- Carries the idler that tensions a lift's roller chain, and holds it where it is set.
- Datum: the idler's axis with a new chain; +x pushes it into the chain. It must be adjustable from -3 to +13 mm.
- The idler hangs below on an M8 screw. The middle of its chain is 11.7 mm below the tops of the posts.
- Two fixed steel posts, 20 mm in diameter and tapped M6, have their tops in one plane at x = -43 and -83, y = -4.
- An M5 jack screw on the line y = -4 pushes in +x. The face of its lug is at x = -112.
- The chain loads the idler with up to 750 N, in any direction in the plane.
- 1,500 a year; dusty indoor air.

The slider only has to move in a straight line and then stay put, so a flat plate clamped on the two posts is enough. I laser cut it from 5 mm mild steel and zinc plate it.

Two slots, 6.6 mm wide with centres 16 mm apart, give the full travel and guide the plate on its clamp screws. At +13 mm the idler overhangs the nearer screw by 56 mm. That makes 42 Nm in the plane of the plate, or about 65 MPa across a slot in the 28 mm width. The chain also runs 14.2 mm below the plate's middle, so a pull along the slots bends the plate flat with 11 Nm, or about 120 MPa across a slot. Even added together, the two stay below the 235 MPa at which the steel yields. Two M6 screws at some 10 kN each hold 0.12 × 20 = 2.4 kN along the slots by friction, three times the chain's load. A sideways pull on the overhang can beat the friction at the nearer screw; then the slots' sides bear on the screws.

The tail ends square at x = -106 for the jack screw to push on. It still clears the lug by 3 mm when the slider is fully back.

The model, in build123d:

```python
"""Tension slider. The jack screw pushes it and its idler into the chain; two screws clamp it to its posts. The idler's axis with a new chain, the brief's datum, is at x = -122, y = -146 here."""

from build123d import *

IDLERS = ((-122, -146), (-22, -146))
TENSION = (-3, 13)
SLIDER_POSTS = [(-165, -150), (-205, -150)]
SLIDER_END = -228
SLIDER_W = 28
JACK_AT = (-238, -150)
LIFT_BRACKET_T = 5
WASHER_M8 = (16, 8.4, 1.6)
CUT = Mode.SUBTRACT
CLEAR = {3: 3.4, 4: 4.5, 5: 5.5, 6: 6.6, 8: 9}


def around(centres, pattern):
    return [(x + u, y + v) for x, y in centres for u, v in pattern]


(x, y), (least, most) = IDLERS[0], TENSION
with BuildPart() as slider:
    with BuildSketch():
        with Locations((SLIDER_END, (y + JACK_AT[1]) / 2)):
            RectangleRounded(x + 11 - SLIDER_END, SLIDER_W, 4, align=(Align.MIN, Align.CENTER))
        with Locations((x, y)):
            Circle(WASHER_M8[1] / 2, mode=CUT)
        with Locations(*around(SLIDER_POSTS, [(-(least + most) / 2, 0)])):
            SlotCenterToCenter(most - least, CLEAR[6], mode=CUT)
    extrude(amount=LIFT_BRACKET_T)

result = slider.part
```
